- An upright partition in a robot's torso. It holds the power board on its front and the battery's socket on its back.
- 300 needed a year; dry indoor use.
- Heights z are from the waist face, x is forward of the waist axis, y is to the right of the middle.
- Side walls: inner faces at y = ±46, with M3 clearance holes at x = 17, z = 70 and 144.
- Power board: 84 wide and 112 high, on 8 mm spacers; M3 screws at y = ±37, z = 55 and 129.
- Battery socket: seats at x = 14, with M3 screws at z = 151, y = 15 and −17. Two 4.5 mm leads run forward from its middle to the board.
- Battery: 2.6 kg, front face at x = 4, pushed home against the socket by hand. A 6 mm cable rises in the gap.

Everything here screws to one flat face or the other, so a flat plate does the job. I use 6 mm 6061-T6, because the walls' M3 screws enter its edges and need metal round them. With its back at x = 14 it leaves 10 mm to the battery, enough for the 6 mm cable.

The plate is 92 mm wide, to fill the space between the walls, and 120 mm high, from z = 46 to 166. That takes in the lowest board screws and the socket. A 12 × 14 mm window behind the socket passes both leads side by side. Bare leads would have only 2.5 mm to its edges on each side, and if sharp edges chafe both through, the plate shorts the battery. So the window has a 0.5 mm chamfer on both faces, and I ask the wiring's designer for a heat-shrink sleeve 0.5 mm thick on each lead through it. That makes the pair 11 mm wide and leaves 1.5 mm on each side. A 56 × 56 mm window inside the board's screw square takes out about 50 g.

The outline and both windows are laser-cut. The mill then chamfers the window behind the socket on both faces. It taps six M3 holes right through, so the board screws in from the front and the socket from the back, and two 7 mm deep in each edge.

The model, in CadQuery:

```python
"""Bulkhead, lying on its back face. X is the brief's height z from the waist face, Y is its y, to the right, and Z points forward from the back face, which is at the brief's x = 14."""

import math
import cadquery as cq

PITCH = {2: 0.4, 2.5: 0.45, 3: 0.5, 4: 0.7, 5: 0.8, 6: 1.0}
FRAME_Y = 46
PLATE_T = 6
BULKHEAD_Z = (46, 166)
BULKHEAD_SCREWS = (70, 144)
SOCKET_Z = 151
SOCKET_SCREWS = (15, -17)
WINDOW_CHAMFER = 0.5  # of the window behind the socket, on both faces
BOARD_AT = 92
POWER_HOLES = 74


def rounded_plate(x, length, width, radius):
    return (
        cq.Workplane("XY", origin=(x, 0, 0))
        .rect(length, width)
        .extrude(PLATE_T)
        .edges("|Z")
        .fillet(radius)
    )


def grid(at, width, height):
    return [(at[0] + u * width / 2, at[1] + v * height / 2) for u in (-1, 1) for v in (-1, 1)]


def edge_tap(x, d, depth):
    """A tapped hole with its drill point, going in from the edge at +Y."""
    r = d / 2
    core, deep = r - PITCH[d] / 2, -(depth + 3 * PITCH[d])
    point = math.tan(math.radians(20))
    return (
        cq.Workplane("XY", origin=(x, FRAME_Y, PLATE_T / 2))
        .polyline([(0, deep - core * point), (core, deep), (core, -depth), (r, -depth), (r, 0.1), (0, 0.1)])
        .close()
        .revolve(360, (0, 0), (0, 1))
    )


part = (
    rounded_plate(sum(BULKHEAD_Z) / 2, BULKHEAD_Z[1] - BULKHEAD_Z[0], 2 * FRAME_Y, 2)
    .cut(rounded_plate(BOARD_AT, 56, 56, 5))
    .cut(rounded_plate(SOCKET_Z, 12, 14, 5))
)

# The battery's leads pass the window behind the socket, so it has no sharp edges
part = (
    part.faces("<Z or >Z")
    .edges(cq.selectors.BoxSelector((SOCKET_Z - 7, -8, -1), (SOCKET_Z + 7, 8, PLATE_T + 1)))
    .chamfer(WINDOW_CHAMFER)
)

holes = [*grid((BOARD_AT, 0), POWER_HOLES, POWER_HOLES), *((SOCKET_Z, y) for y in SOCKET_SCREWS)]
part = part.faces(">Z").workplane(origin=(0, 0, 0)).pushPoints(holes).hole(3)

for x in BULKHEAD_SCREWS:
    tap = edge_tap(x, 3, 7)
    part = part.cut(tap).cut(tap.mirror("XZ", (0, 0, 0)))

result = part
```
